Stiffener for the top of a trenching bucket's mouth, 600 a year, one per bucket.

The job is to stop the shell twisting when a corner tooth, 120 mm off the middle, hits rock with 50 kN. That is a 6 kNm twist. The beam sits under the 10 mm top plate, between side walls 312 mm apart. It goes in through the mouth after the shell is welded, so 6 mm fillets already run along the corners between top plate and walls.

Take the upper front corner of the side walls as datum. The top plate's underside lies on the walls' upper edges and starts 5 mm behind the datum, which leaves an open corner for the weld between plate and beam. Two ear toes come down from above and land on the beam's front face, which must pass through the datum and slope back 20° from square to the plate. They need 25 mm of flat face below the datum. Soil slides past the beam on its way in.

Twist calls for a closed section, so I fold one plate into an L and let the top plate close it into a triangular box. The legs are 68 and 187 mm inside. If the box took the whole 6 kNm, the shear would be 6,000,000 / (2 × 6,360 × 6) = 79 MPa, so 6 mm S355 is ample. It is laser cut and folded once on the brake, with a 14 mm inside radius, over twice the thickness. About 54 mm of the front face stays flat for the ear toes.

The length is 310 mm, 1 mm clear at each end, so that it slides between the welded walls.

The corners are clipped to clear the fillets already there, 8 × 8 mm in front and 8 × 24 behind. The rear clip is long because that leg meets the plate at only 20° and runs beside the fillet for about 17 mm. The clips also vent the box during welding.

The model, in CadQuery:

```python
"""Beam. Origin in the inside corner of the fold; the front leg runs along x."""

from math import radians, tan
import cadquery as cq

WIDTH = 356
SIDE_T, CUTTER_T = 10, 12
SHELL_W = WIDTH - 2 * CUTTER_T
INSIDE_W = SHELL_W - 2 * SIDE_T
BEAM_FRONT, BEAM_SLOPE = 68, 20
BEAM_T, BEAM_R = 6, 14
BEAM_W = INSIDE_W - 2  # slides in between the welded sides; its end fillets cover the gaps
BEAM_REAR = BEAM_FRONT / tan(radians(BEAM_SLOPE))
CLIP, CLIP_REAR = 8, 24

beam = (
    cq.Workplane("XY")
    .polyline([(0, 0), (BEAM_FRONT, 0), (BEAM_FRONT, -BEAM_T),
               (-BEAM_T, -BEAM_T), (-BEAM_T, BEAM_REAR), (0, BEAM_REAR)])
    .close()
    .extrude(BEAM_W / 2, both=True)
)
beam = beam.edges("|Z").edges(cq.selectors.NearestToPointSelector((0, 0, 0))).fillet(BEAM_R)
beam = (
    beam.edges("|Z")
    .edges(cq.selectors.NearestToPointSelector((-BEAM_T, -BEAM_T, 0)))
    .fillet(BEAM_R + BEAM_T)
)
beam = beam.faces(">X").edges("|Y").chamfer(CLIP)

rear_clips = (
    cq.Workplane("YZ")
    .polyline([(BEAM_REAR, BEAM_W / 2 - CLIP), (BEAM_REAR, BEAM_W / 2),
               (BEAM_REAR - CLIP_REAR, BEAM_W / 2)])
    .close()
    .extrude(-BEAM_T)
    .mirror("XY", union=True)
)

result = beam.cut(rear_clips)
```
